Please design the bottom plate of a delivery robot's base. Origin: on the ground midway between the drive wheels, front toward −y.

- Two upright steel ribs, 3.42 mm thick, stand on it at x = ±108.3 by tabs 40 long at y = ±120.
- A 10.5 kg battery, 208 wide, stands from y = −118 to 162 and slides out rearward while the rear casters point fore and aft; turned inward, they stand in its way. Two 25 mm straps at x = ±78 wrap pack and plate.
- Keep clear: beyond x = ±168 for |y| under 90 (drive wheels), and circles of 94 radius round (±168, ±265) (casters).
- Plastic skirts, inner faces at x = ±267 and y = −367, need backing beside the wheels and behind the front bumper (z 70 to 90). The bumper's lead enters at x = 0, z = 80, rises behind the skirt and leaves forward with it.
- At the rear a bracket's foot needs backing at y = 363.8.
- Screws above are driven from below at (±128, −24), (±41, −322) and (0, −262).
- Ground clearance: 30. We need 200 a year.

The ribs are steel, so I make the floor of S235 sheet, 3.42 mm thick, laser-cut, bent and welded to them. Its underside is 36 mm up, which leaves room for the straps.

The middle is 332 wide for the battery and ribs. At 45 degrees it narrows to tongues 140 wide, whose edges stay 98 mm or more from the caster axes. The rear tongue guides the battery and ends 0.5 mm short of the bracket's foot. The front one turns up to z = 95.5, half a millimetre behind the skirt, so a bump goes into steel.

Four outriggers, 30 wide at y = ±110, pass the wheels and turn up 34 mm behind the side skirts. Bent from the same sheet, they need no added brackets.

The notch for the bumper's lead is open at the top, so the rising lead can leave with the skirt. Slots take tabs and straps, and 16 and 12 mm holes let a driver through.

The model, in build123d:

```python
"""Chassis floor. Four outriggers back the skirts beside the wheels. The front tongue backs the bumper, and the battery slides out on the rear one."""

from build123d import *

HALF_W = 270
HALF_L = 370
WALL = 3
SEAM = 0.5
BUMPER_Z = 80
BUMPER_H = 21
PLATE_T, FLOOR_UNDER, FLOOR_X, TONGUE_X, LIP_H = 3.42, 36, 166, 70, 34
SKIRT_X = HALF_W - WALL
SKIRT_Y = HALF_L - WALL
RIB_X = 110
BOLT_X = 128
TAB_Y, TAB_L = (-120, 120), 40
OUTRIGGER_Y, OUTRIGGER_W = 110, 30
SUPPORT_Y = (-24, 325)
BATTERY_L = 280
BATTERY_Y = 22
STRAP_X = 78
STRAP_W = 25
STRAP_T = 1.5
LEVEL_AT = [(-41, -322), (41, -322), (0, -262)]
STOUT_T = 2.66


def four(x, y, about=(0, 0)):
    """The corners of a hole pattern, x and y to each side."""
    return [(about[0] + i * x, about[1] + k * y) for i in (-1, 1) for k in (-1, 1)]


def both_sides(x, ys):
    return [(side * x, y) for side in (1, -1) for y in ys]


def folded(corners, thickness, radius):
    """The section of a bent sheet. corners run along one face, and the metal lies to their left."""
    points = [Vector(*c) for c in corners]
    ways = [(b - a).normalized() for a, b in zip(points, points[1:])]
    lefts = [Vector(-w.Y, w.X) for w in ways]
    mitres = [lefts[0], *((a + b) / (1 + a.dot(b)) for a, b in zip(lefts, lefts[1:])), lefts[-1]]
    backs = [p + m * thickness for p, m in zip(points, mitres)]
    with BuildSketch() as section:
        Polygon(*points, *backs[::-1], align=None)
        for k in range(1, len(points) - 1):
            inner, outer = (backs[k], points[k]) if ways[k - 1].cross(ways[k]).Z > 0 else (points[k], backs[k])
            fillet(section.vertices().sort_by_distance(inner)[0], radius)
            fillet(section.vertices().sort_by_distance(outer)[0], radius + thickness)
    return section.sketch


def bent(plane, corners, thickness, start, end, radius=None):
    """That section on a plane, drawn out from start to end along its normal."""
    with BuildPart() as sheet:
        extrude(plane.offset(start) * folded(corners, thickness, radius or thickness), amount=end - start, dir=plane.z_dir)
    return sheet.part


SECTION = Plane.XZ  # x to the right, z up, drawn out toward -y
STRAP_Y = BATTERY_L / 2 + STRAP_T / 2

reach, nose, tail, shoulder = SKIRT_X - SEAM, SEAM - SKIRT_Y, SKIRT_Y - STOUT_T - 2 * SEAM, OUTRIGGER_Y + OUTRIGGER_W / 2
neck = shoulder + FLOOR_X - TONGUE_X  # at 45 degrees, clear of the casters' swing
side = [(TONGUE_X, nose + 20), (TONGUE_X, -neck), (FLOOR_X, -shoulder), (FLOOR_X, shoulder), (TONGUE_X, neck), (TONGUE_X, tail)]
with BuildPart() as floor:
    with BuildSketch(Plane.XY.offset(FLOOR_UNDER)) as outline:
        Polygon(*side, *[(-x, y) for x, y in side[::-1]], align=None)
        fillet([v for v in outline.vertices() if abs(v.Y) == neck or v.Y == tail], 12)
    extrude(amount=PLATE_T)
    add(bent(Plane.YZ, [(nose, BUMPER_Z + BUMPER_H / 2 + 5), (nose, FLOOR_UNDER), (nose + 20, FLOOR_UNDER)], PLATE_T, -TONGUE_X, TONGUE_X, 4.5))
    section = [(-reach, FLOOR_UNDER + LIP_H), (-reach, FLOOR_UNDER), (reach, FLOOR_UNDER), (reach, FLOOR_UNDER + LIP_H)]
    add([bent(SECTION, section, PLATE_T, y - OUTRIGGER_W / 2, y + OUTRIGGER_W / 2, 4.5) for y in (-OUTRIGGER_Y, OUTRIGGER_Y)])
    with BuildSketch(Plane.XY.offset(FLOOR_UNDER)):
        with Locations(*both_sides(RIB_X - PLATE_T / 2, TAB_Y)):
            Rectangle(PLATE_T + 0.25, TAB_L + 0.25)
        with Locations(*four(STRAP_X, STRAP_Y, (0, BATTERY_Y))):
            RectangleRounded(STRAP_W + 4, 4, 1.5)
        with Locations(*both_sides(BOLT_X, SUPPORT_Y[:1])):  # the driver's way to the two screws above the middle
            Circle(8)
        with Locations(*LEVEL_AT):  # and to the three above the front tongue
            Circle(6)
    extrude(amount=PLATE_T, mode=Mode.SUBTRACT)
    with BuildSketch(SECTION), Locations((0, BUMPER_Z + 20)):  # the bumper's lead
        SlotCenterToCenter(40, 20, rotation=90)
    extrude(amount=HALF_L, mode=Mode.SUBTRACT)

result = floor.part
```
